On the right front corner of a robot's white body, a smoked translucent surround frames the head lamp and carries the dark line of the nose round to the flank. Take the lamp's centre as datum: its head is 20 mm across and stands 2.4 mm proud of a corner face that is turned 45 degrees and leans back 22. The front face beside it leans back 25 degrees and the flank 13, with edges rounded to 24 mm. A dark strip, 4 mm thick, ends on the front face 82 mm inboard, between 39 mm below and 9 mm above the lamp. Another strip begins on the flank with a slanting end, from 45 mm behind and 47 above the lamp to 59 behind and 35 above. Sensors sit from 60 mm below. It carries no load but meets cleaning agents and knocks; 100 are made yearly.

The surround lies on three faces that lean differently and on the round edges between them. Bent sheet can't follow that, and a mould isn't worth it for 100 a year. Printing in tinted clear resin gives the shape and the smoked look in one step.

Its back follows the body with a 0.1 mm gap for adhesive, so no screws show. It is 4 mm thick, which brings its face level with the strip on the nose.

Seen from the side it is about 84 mm long and 84 mm high. The front part has the height of the nose strip; behind the lamp the outline climbs and narrows to 20 mm, to lead into the strip on the flank. A 22 mm hole leaves 1 mm round the lamp's head, so the light isn't dimmed by the tint and the lamp can be changed without breaking the bond.

The part in FreeCAD (millimetres):

```python
"""Right head lens, mirrored from the left one. x points forward, y to the robot's left and z up; the origin lies on the floor between the drive wheels, and the right lamp's centre at (345, -203, 327)."""

import math
import FreeCAD as App
import Part
from FreeCAD import Vector

Y = Vector(0, 1, 0)
Z = Vector(0, 0, 1)


def sin(angle):
    return math.sin(math.radians(angle))


def cos(angle):
    return math.cos(math.radians(angle))


def way(turn, rise):
    """The direction that is turned from x toward y, and rises from the level."""
    return Vector(cos(turn) * cos(rise), sin(turn) * cos(rise), sin(rise))


BOND = 0.1  # adhesive between body and lens
HALF_WIDTH, HALF_LENGTH = 250, 440
WAIST, BELT = 215, 180  # heights at which flanks and ends begin to lean
FLANK = ((0, HALF_WIDTH, WAIST), 90, 13)
NOSE = ((HALF_LENGTH, 0, BELT), 4, 25)
NOSE_CORNER = ((406, 226, BELT), 45, 22)
BLEND = 24
HEAD_LAMP_Y, HEAD_LAMP_Z = 203, 327
HEAD_LENS = [(301, 373), (352, 336), (410, 336), (410, 288), (376, 290), (322, 325), (301, 353)]
HEAD_LENS_Y, HEAD_LENS_T = 122, 4


def blended(facets, radius, inset=0):
    """The hull's left front corner: flat facets (point, turn, rise), the edges between them blended; inset gives a parallel skin."""
    body = Part.makeBox(200, 200, 150, Vector(250, 100, 250))
    for point, turn, rise in facets:
        normal = way(turn, rise)
        place = App.Placement(Vector(*point) - normal * inset, App.Rotation(Z, normal))
        outside = Part.makeBox(2000, 2000, 1000, Vector(-1000, -1000, 0))
        body = body.cut(outside.transformed(place.toMatrix()))
    body = body.Solids[0]
    # the edges between facets are the only ones that don't lie on the box
    edges = []
    for e in body.Edges:
        c = e.CenterOfMass
        if c.x > 251 and c.y > 101 and 251 < c.z < 399:
            edges.append(e)
    return body.makeFillet(radius - inset, edges)


def overlay(inset, thickness):
    """A layer that lies on the hull."""
    facets = (FLANK, NOSE_CORNER, NOSE)
    outer = blended(facets, BLEND, inset - BOND - thickness)
    return outer.cut(blended(facets, BLEND, inset - BOND))


def make_left_head_lens():
    corners = [Vector(x, HEAD_LENS_Y, z) for x, z in HEAD_LENS]
    outline = Part.Face(Part.makePolygon(corners + corners[:1]))
    lens = overlay(0, HEAD_LENS_T).common(outline.extrude(Y * (300 - HEAD_LENS_Y)))

    # lamp hole, square to the nose corner
    point, normal = Vector(*NOSE_CORNER[0]), way(*NOSE_CORNER[1:])
    lamp_x = (point.dot(normal) - HEAD_LAMP_Y * normal.y - HEAD_LAMP_Z * normal.z) / normal.x
    lamp_at = Vector(lamp_x, HEAD_LAMP_Y, HEAD_LAMP_Z)
    return lens.cut(Part.makeCylinder(22 / 2, HEAD_LENS_T + 2, lamp_at - normal, normal))


shape = make_left_head_lens()

result = shape.mirror(Vector(0, 0, 0), Y)
Part.show(result)
```
